- This part lifts filtered water through a pool cleaner's pump, at 14 m³/h or more.
- Shaft: upright, 8 mm, with a flat that leaves 7 mm. The flat is 16 mm long, ends at the shaft's top and runs out below in a ramp at 30 degrees to the axis. The top has an M4 thread, for a screw with a 12 mm washer.
- Drive: 0.27 N m at 2,800 rpm, 0.6 N m at peak, anticlockwise seen from above.
- Housing: a round bore of 73 mm on the shaft's axis.
- Free height: from 26 mm below the shaft's top to 7 mm above it, screw head included.
- Water: chlorinated, up to 35 °C, with grit finer than the filter.
- Quantity: 20,000 a year.

Much water at little pressure calls for an axial impeller. I make it 70 mm across, which leaves 1.5 mm to the bore for grit and runout.

Three blades rise 12 mm over about 80 degrees each, a pitch of 54 mm. At 2,800 rpm that is 2.5 m/s through 3,670 mm², or 33 m³/h without slip, so more than half may be lost. Seen from above the blades leave gaps of 40 degrees between them. The mould can therefore open straight along the axis, with a parting that climbs along each blade.

Glass-filled PBT keeps the 2.2 mm blades stiff and hardly swells in water, which protects the tip gap. The hub is 15 mm across and 17 mm high, 1 mm more than the shaft's flat. Its D-shaped bore is 8.05 mm at the top and widens slightly downward for release. The bore's flat stops on the shaft's ramp, and the washer clamps the hub from above. At the foot the bore's flat stands 0.2 mm off the shaft's, so the hub sinks 0.3 mm before it meets the ramp, or 0.7 mm if the ramp pushes it aside. A hub only as long as the shaft's flat would sink below the shaft's end, and the washer would land there and leave the hub loose. With the extra 1 mm the hub stands 0.3 mm or more above the shaft's end when seated.

CAD program (build123d, mm):

```python
"""Impeller. The hub is drafted downward under each blade, and upward elsewhere.
z points up from the hub's foot, which is drawn 16 mm below the shaft's top."""

from math import hypot, radians, tan
from build123d import *

DRAFT = 0.7
LEAN = tan(radians(DRAFT))
FINE = 0.01  # draft of the bore
LEAD = 0.6  # lead-in chamfers
SHAFT_D = 8
SHAFT_FLAT = 7
IMPELLER_D = 70
IMPELLER_HUB = 15
IMPELLER_H = 17  # 1 more than the shaft's flat, so that the washer bears on the hub and not on the shaft's end
BLADES = 3
BLADE_RISE = 12
BLADE_T = 2.2


def peg(d, z0, z1, at=(0, 0), lean=LEAN):
    """A round boss or core pin: d across at z0, drafted toward z1."""
    plane = Plane((*at, z0), x_dir=(1, 0, 0), z_dir=(0, 0, 1 if z1 > z0 else -1))
    h = abs(z1 - z0)
    return Solid.make_cone(d / 2, d / 2 - lean * h, h, plane) if lean else Solid.make_cylinder(d / 2, h, plane)


def rod(d, z0, z1, at=(0, 0)):
    return peg(d, z0, z1, at, 0)


def post(d, z0, z1, at=(0, 0)):
    """A boss that is d across at its tip z0 and grows toward its root z1."""
    return peg(d, z0, z1, at, -LEAN)


def mouth(d, z, way, at=(0, 0), lead=LEAD):
    """The lead-in of a bore of d that opens at z and runs on toward way."""
    return Pos(*at, z) * turned([(0, 0), (d / 2 + lead, 0), (d / 2 - 0.2, way * (lead + 0.2)), (0, way * (lead + 0.2))])


def block(x0, x1, y0, y1, z0, z1):
    return Solid.make_box(abs(x1 - x0), abs(y1 - y0), abs(z1 - z0), Plane((min(x0, x1), min(y0, y1), min(z0, z1))))


def turned(profile):
    """A profile of (r, z), revolved about z."""
    return Solid.revolve(Face(Wire.make_polygon([(r, 0, z) for r, z in profile])), 360, Axis.Z)


def faceted(*rings):
    """A solid of flat faces through rings of corners."""
    sides = [(a[k - 1], a[k], b[k], b[k - 1]) for a, b in zip(rings, rings[1:]) for k in range(len(a))]
    return Solid(Shell([Face(Wire.make_polygon(corners)) for corners in (rings[0], *sides, rings[-1])]))


def inside(outline, k, z):
    """The corners of a convex outline, each side moved in by k."""
    points = [Vector(x, y, z) for x, y in outline]
    corners = []
    for a, b, c in zip(points[-1:] + points, points, points[1:] + points[:1]):
        u, v = (a - b).normalized(), (c - b).normalized()
        corners.append(b + (u + v) * (k / u.cross(v).length))
    return corners


def tapered(outline, z0, z1, lean=LEAN, back=None):
    """A convex outline of (x, y) at z0, drafted toward z1, and the other way toward back."""
    levels = (z0, z1) if back is None else (back, z0, z1)
    return faceted(*[inside(outline, lean * abs(z - z0), z) for z in levels])


def ring_of(shape, count, start=0):
    return [Rot(0, 0, start + k * 360 / count) * shape for k in range(count)]


def flatted(d, z0, z1, lean=0):
    """A shaft or bore with its flat toward +x."""
    flat = SHAFT_FLAT - SHAFT_D + d / 2
    return (peg(d, z0, z1, lean=lean) & tapered([(-d, -d), (flat, -d), (flat, d), (-d, d)], z0, z1, lean)).solid()


def flat_side(z):
    """All but the flat of a bore whose mouth lies at z: its edge stops against the shaft's ramp."""
    return block(-SHAFT_D, SHAFT_FLAT - SHAFT_D / 2, -SHAFT_D, SHAFT_D, z - 2, z + 2)


def blade_sections(lower=0, wider=0):
    """Root and tip of a blade; with lower, the steel under it."""
    sections = []
    for x in (4.5, IMPELLER_D / 2 + 1 + 6 * wider):
        y, k = -0.84 * x - wider, BLADE_RISE / 2 * (1 + wider / (0.84 * x))
        mid, t = IMPELLER_H / 2, BLADE_T * hypot(1, 0.25 * BLADE_RISE / (0.84 * x)) / 2
        sections.append(Wire.make_polygon([(x, -y, mid - k), (x, y, mid + k), (x, y, -lower), (x, -y, -lower)] if lower else
                                          [(x, -y, mid - k + t), (x, y, mid + k + t), (x, y, mid + k - t), (x, -y, mid - k - t)]))
    return Solid.make_loft(sections, True)


with BuildPart() as part:
    add(ring_of(blade_sections(), BLADES))
    add(rod(IMPELLER_D, -1, IMPELLER_H + 1), mode=Mode.INTERSECT)
    add([peg(IMPELLER_HUB, 0, IMPELLER_H), *ring_of(post(IMPELLER_HUB, 0, IMPELLER_H) & blade_sections(1), BLADES)])
    add([flatted(SHAFT_D + 0.05, IMPELLER_H, 0, -FINE), mouth(SHAFT_D + 0.4, 0, 1, lead=0.4) & flat_side(0)], mode=Mode.SUBTRACT)

result = part.part
```
